Shaft of a 3,000 rpm servo motor, 5,000 a year. Stations in mm from the mounting face, plus toward the gear:

- Output hub: bore 24, from 5 to 61, key 8 x 7 x 40 centred at 35, M8 end screw. Shaft end 55 long.
- Lip seal for 30 mm, -4 to 3, in oil.
- Bearings: 30 mm bore, -25 to -9, fixed both ways; 25 mm bore, -215 to -200.
- Rotor sheets: bore 36 (-0.04/+0.03), -142 to -42, with an inward tab 4.9 wide and 1.8 high, and a 3 mm ring at each end. Pressed on from the rear.
- Brake hub: bore 30 H7, -182 to -162, key 8 x 7 x 18, 16 N m.
- A 21 mm hole round the shaft at -221 to -217.
- Encoder: 1:10 hollow cone, 10 mm at -224, M4 centre screw.

Gear force is 758 N at 107. Other loads: 980 N at 35, 392 N along, 28.5 N m.

The worst bending comes from the gear. At the near end of the output keyway, 758 N x 92 mm = 70 N m on about 1,090 mm³ gives 64 MPa. C45 carries that untreated; fatigue at the sharp shoulder at 5 is to be tested. Only the seal's land is induction hardened, against wear.

The shaft is turned from bar, 296 mm long, and its seats are ground. Diameters fall from a 42 mm collar toward both ends, so every part slides on from its own side. The collar stops the rotor.

The rotor seat is 36.05 mm, tight in even the widest sheet. Its 5 x 2 keyway runs out toward the brake, so the tabs can enter. Bearing seats are 0.01 over nominal, with relief grooves at the shoulders for the grinding wheel. The seal land is 29.95, so the front bearing slips over it, and a 30° lead-in protects the lip.

Circlip grooves hold front bearing, rotor and brake hub.

The model, in build123d:

```python
"""Shaft."""

import math
from build123d import *

EDGE = 0.5  # lead-in chamfer
PITCH = {3: 0.5, 4: 0.7, 5: 0.8, 6: 1, 8: 1.25}
HOUSING_L = 191
FLANGE_T = 15
PILOT_H = 4
FRONT_BEARING = (30, 62, 16)  # 6206
FRONT_SEAT = 9
SEAL = (30, 42, 7)
REAR_T = 15
REAR_BEARING = (25, 52, 15)  # 6205
REAR_FLOOR = 4
WAVE_ROOM = 2
SHEET, LAMINATIONS = 0.5, 200
STACK = SHEET * LAMINATIONS
ROTOR_BORE = 36
END_RING_T = 3
ROTOR_KEYWAY = (5, 2)
ROTOR_SEAT_D, COLLAR_D, COLLAR_L = ROTOR_BORE + 0.05, 42, 4
SHAFT_END_D, SHAFT_END_L, SHAFT_THREAD = 24, 55, 19
BEARING_TIGHT = 0.01
SEAL_LAND_D, SEAL_LEAD = SEAL[0] - 0.05, (1.3, 30)  # the bearing slips over the land; depth and angle of the lip's lead-in
BRAKE_SEAT_D, SHAFT_TAIL_D = 30.02, 20
STUB_D, STUB_L, STUB_TAPER, STUB_THREAD = 10, 12, 1 / 10, 10  # the 1:10 cone of a hollow-shaft encoder, ground to a ring gauge
CIRCLIPS = {30: (28.6, 1.6, 1.5), 36: (34, 1.85, 1.75)}  # DIN 471: groove diameter, groove width, thickness
RELIEF, RELIEF_W = 0.25, 1.6  # for the grinding wheel at the bearings' shoulders
KEY_W, KEY_H, KEY_SEAT, KEY_L, BRAKE_KEY_L = 8, 7, 4, 40, 18  # DIN 6885 A
BRAKE_HUB_L = 20
X_HOUSING = -FLANGE_T
X_REAR = X_HOUSING - HOUSING_L
X_CAP = X_REAR - REAR_T
X_STACK, X_BRAKE_HUB = -42, -162
X_STACK_END = X_STACK - STACK
X_FRONT_BEARING = -FRONT_SEAT - FRONT_BEARING[2]
X_REAR_BEARING = X_CAP + REAR_FLOOR + WAVE_ROOM
X_STUB = X_CAP - 3
X_SHOULDER = PILOT_H + 1
X_KEY = 35
X_BRAKE_KEY = X_BRAKE_HUB - BRAKE_HUB_L / 2


def lean(height, angle):
    return height * math.tan(math.radians(angle))


def outline(points, plane=Plane.XY):
    """A face from corners (u, v) or (u, v, radius)."""
    with BuildSketch() as sketch:
        Polygon(*[p[:2] for p in points], align=None)
        for radius in {p[2] for p in points if len(p) > 2}:
            round_ones = [Vector(p[:2]) for p in points if p[2:] == (radius,)]
            fillet([v for v in sketch.vertices() if any((Vector(v) - p).length < 1e-6 for p in round_ones)], radius)
    face = sketch.face()
    return plane * (face if face.normal_at().Z > 0 else -face)


def section(points):
    """A half section from corners (radius, z), to revolve about z."""
    return outline(points, Plane.XZ)


def tube(outer, inner, z0, z1, edge=0):
    """Corners of a ring's half section, with its edges broken."""
    a, b = inner / 2, outer / 2
    if not edge:
        return [(a, z0), (b, z0), (b, z1), (a, z1)]
    return [(a + edge, z0), (b - edge, z0), (b, z0 + edge), (b, z1 - edge), (b - edge, z1), (a + edge, z1), (a, z1 - edge), (a, z0 + edge)]


def drilled_depth(size, thread):
    return thread + 3 * PITCH[size]


def tapped(size, thread):
    """Half section of a blind tapped hole that goes down from z = 0: thread, tap drill, point."""
    core, deep = (size - PITCH[size]) / 2, drilled_depth(size, thread)
    return [(0, 0), (size / 2, 0), (size / 2, -thread), (core, -thread), (core, -deep), (0, -deep - lean(core, 20))]


def tapped_hole(size, thread):
    with BuildPart() as hole:
        revolve(section(tapped(size, thread)), Axis.Z)
    return hole.part


def facing_down(z):
    return Plane(origin=(0, 0, z), x_dir=(-1, 0, 0), z_dir=(0, 0, -1))


X_COLLAR = X_STACK + END_RING_T
X_SHAFT_END = X_SHOULDER + SHAFT_END_L
SHAFT_STEPS = [  # diameter, and the station where it ends, from the encoder end
    (STUB_D, X_STUB), (SHAFT_TAIL_D, X_REAR_BEARING - 1), (REAR_BEARING[0] + BEARING_TIGHT, X_REAR_BEARING + REAR_BEARING[2]),
    (BRAKE_SEAT_D, X_BRAKE_HUB),
    (ROTOR_SEAT_D, X_COLLAR), (COLLAR_D, X_COLLAR + COLLAR_L), (ROTOR_BORE, X_FRONT_BEARING), (FRONT_BEARING[0] + BEARING_TIGHT, -FRONT_SEAT + EDGE),
    (SEAL_LAND_D, X_SHOULDER), (SHAFT_END_D, X_SHAFT_END)]
X_SHAFT_START = X_STUB - STUB_L
X_ROTOR_CLIP, X_BRAKE_CLIP = X_STACK_END - END_RING_T, X_BRAKE_HUB - BRAKE_HUB_L
SHAFT_GROOVES = {  # diameter, width, and the station where it starts
    "groove of the bearing's circlip": (*CIRCLIPS[30][:2], -FRONT_SEAT),
    "front relief": (FRONT_BEARING[0] - 2 * RELIEF, RELIEF_W, X_FRONT_BEARING),
    "groove of the rotor's circlip": (*CIRCLIPS[36][:2], X_ROTOR_CLIP - CIRCLIPS[36][1]),
    "groove of the brake hub's circlip": (*CIRCLIPS[30][:2], X_BRAKE_CLIP - CIRCLIPS[30][1]),
    "rear relief": (REAR_BEARING[0] - 2 * RELIEF, RELIEF_W, X_REAR_BEARING + REAR_BEARING[2] - RELIEF_W)}
KEYWAYS = [  # middle, length, the shaft's diameter, width, depth; the rotor's is open toward the brake
    (X_KEY, KEY_L, SHAFT_END_D, KEY_W, KEY_SEAT), (X_BRAKE_KEY, BRAKE_KEY_L, BRAKE_SEAT_D, KEY_W, KEY_SEAT),
    ((X_BRAKE_HUB + X_STACK) / 2, X_STACK - X_BRAKE_HUB + ROTOR_KEYWAY[0], ROTOR_SEAT_D, *ROTOR_KEYWAY)]


def cone_radius(station):
    return (STUB_D - STUB_TAPER * (X_STUB - station)) / 2


def shaft_corners(stock=lambda diameter: 0):
    """The shaft's outline from the encoder end, each outer edge chamfered; stock: what a step keeps for grinding."""
    edge = EDGE + stock(STUB_D)
    r = cone_radius(X_SHAFT_START + edge) + stock(STUB_D)
    corners, start = [(r - edge, X_SHAFT_START), (r, X_SHAFT_START + edge), (STUB_D / 2 + stock(STUB_D), X_STUB)], X_STUB
    sizes = [*(diameter for diameter, _ in SHAFT_STEPS), 0]
    for before, (diameter, end), after in zip(sizes, SHAFT_STEPS[1:], sizes[2:]):
        r, edge = diameter / 2 + stock(diameter), EDGE + stock(diameter)
        deep, slope = (SEAL_LEAD[0] + stock(diameter), SEAL_LEAD[1]) if diameter == SEAL_LAND_D else (edge, 45)
        corners += [(r - edge, start), (r, start + edge)] if diameter > before else [(r, start)]
        corners += [(r, end - lean(deep, 90 - slope)), (r - deep, end)] if diameter > after + 2 * EDGE else [(r, end)]
        start = end
    return corners


with BuildPart() as part:
    revolve(section([(0, X_SHAFT_START), *shaft_corners(), (0, X_SHAFT_END)]), Axis.Z)
    for diameter, width, start in SHAFT_GROOVES.values():
        revolve(section(tube(COLLAR_D, diameter, start, start + width)), Axis.Z, mode=Mode.SUBTRACT)
    for middle, length, diameter, width, depth in KEYWAYS:
        with BuildSketch(Plane(origin=(0, diameter / 2 - depth, middle), x_dir=(0, 0, 1), z_dir=(0, 1, 0))):
            SlotOverall(length, width)
        extrude(amount=KEY_H, mode=Mode.SUBTRACT)
    with Locations((0, 0, X_SHAFT_END)):
        add(tapped_hole(8, SHAFT_THREAD), mode=Mode.SUBTRACT)
    with Locations(facing_down(X_SHAFT_START)):
        add(tapped_hole(4, STUB_THREAD), mode=Mode.SUBTRACT)

result = part.part
```
